A drilled oil gallery in a small hydraulic damper ends at the top face of its aluminium block. One part should shut it and also limit the lift of the check valve's ball underneath. We build 1,000 dampers a year, one plug in each.

Measure down from the block's top face, along the gallery. A bonded seal M6 (6.7 × 11 × 1 mm) lies in a recess, flush with that face. Below it the hole is tapped M6, core 5 mm. A cross port of 4.2 mm leaves the gallery at 7.5 mm and must stay open. The 4 mm ball, when seated, has its top at 12 mm; it may lift 1.6 mm. Its light spring, 4 mm outside and 3.4 mm inside, needs a seat at 7 mm.

The oil reaches 130 bar. Above the face a cap leaves a room 11.5 mm across and 4.9 mm high.

Every feature lies on one axis, so it is a bar-turned part. Stainless 303 cuts cleanly and needs no plating that could flake into the valve.

A 2.8 mm pin reaches down to 10.4 mm, which leaves the ball exactly 1.6 mm of lift. The spring slips over this pin and rests on a 4.5 mm shoulder at 7 mm. The thread stops at 5.5 mm, at the upper edge of the cross port, and the oil flows out past the slim pin.

The head is 10.5 mm across and covers the seal's steel ring almost to its edge. At 130 bar the oil pushes with 13 × 35 mm² = 460 N, which is 28 MPa in the 4.6 mm neck under the head. That neck is too slim to hold a 3 mm key socket: it would leave about half a millimetre at the corners. So the socket lies wholly within the head, and the head is 4.5 mm high.

CAD program (CadQuery, mm):

```python
"""Check plug. Shuts the gallery on a bonded seal, and stops the check valve's ball. z = 0 is the block's top face and z points up, so depths in the gallery are negative."""

from math import cos, pi
import cadquery as cq

BALL_THREAD = 6
CHECK_L = 6
BALL_LIFT, STOP_PIN, STOP_HEAD = 1.6, 2.8, (4.5, 1)  # a pin stops the ball
PLUG_HEAD, PLUG_KEY = (10.5, 4.5), (3, 2)  # the check plug's head: across and high; its socket: key and depth

POINT = 0.3  # a 118 degree drill's point, in diameters

BALL_STOP = [(0, BALL_LIFT - CHECK_L), (STOP_PIN / 2, BALL_LIFT - CHECK_L), (STOP_PIN / 2, -STOP_HEAD[1]), (STOP_HEAD[0] / 2, -STOP_HEAD[1]), (STOP_HEAD[0] / 2, 0)]
CHECK_PLUG = [*((r, z - BALL_THREAD) for r, z in BALL_STOP), (BALL_THREAD / 2, 0.5 - BALL_THREAD), (BALL_THREAD / 2, -1.5), (2.3, -1.5), (2.3, 0), (PLUG_HEAD[0] / 2, 0),
              (PLUG_HEAD[0] / 2, PLUG_HEAD[1]), (0, PLUG_HEAD[1])]

key, deep = PLUG_KEY
plug = (
    cq.Workplane("XZ")
    .polyline(CHECK_PLUG).close()
    .revolve(360, (0, 0), (0, 1))
    .faces("<Z").edges().chamfer(0.2)
    .faces(">Z").edges().chamfer(1)
)

drilled = (
    cq.Workplane("XZ", origin=(0, 0, PLUG_HEAD[1]))
    .polyline([(0, 0), (key / 2, 0), (key / 2, -deep - 0.5), (0, -deep - 0.5 - POINT * key)]).close()
    .revolve(360, (0, 0), (0, 1))
)
hex_socket = (
    cq.Workplane("XY", origin=(0, 0, PLUG_HEAD[1]))
    .polygon(6, (key + 0.02) / cos(pi / 6))
    .extrude(-deep)
)

result = plug.cut(drilled).cut(hex_socket)
```
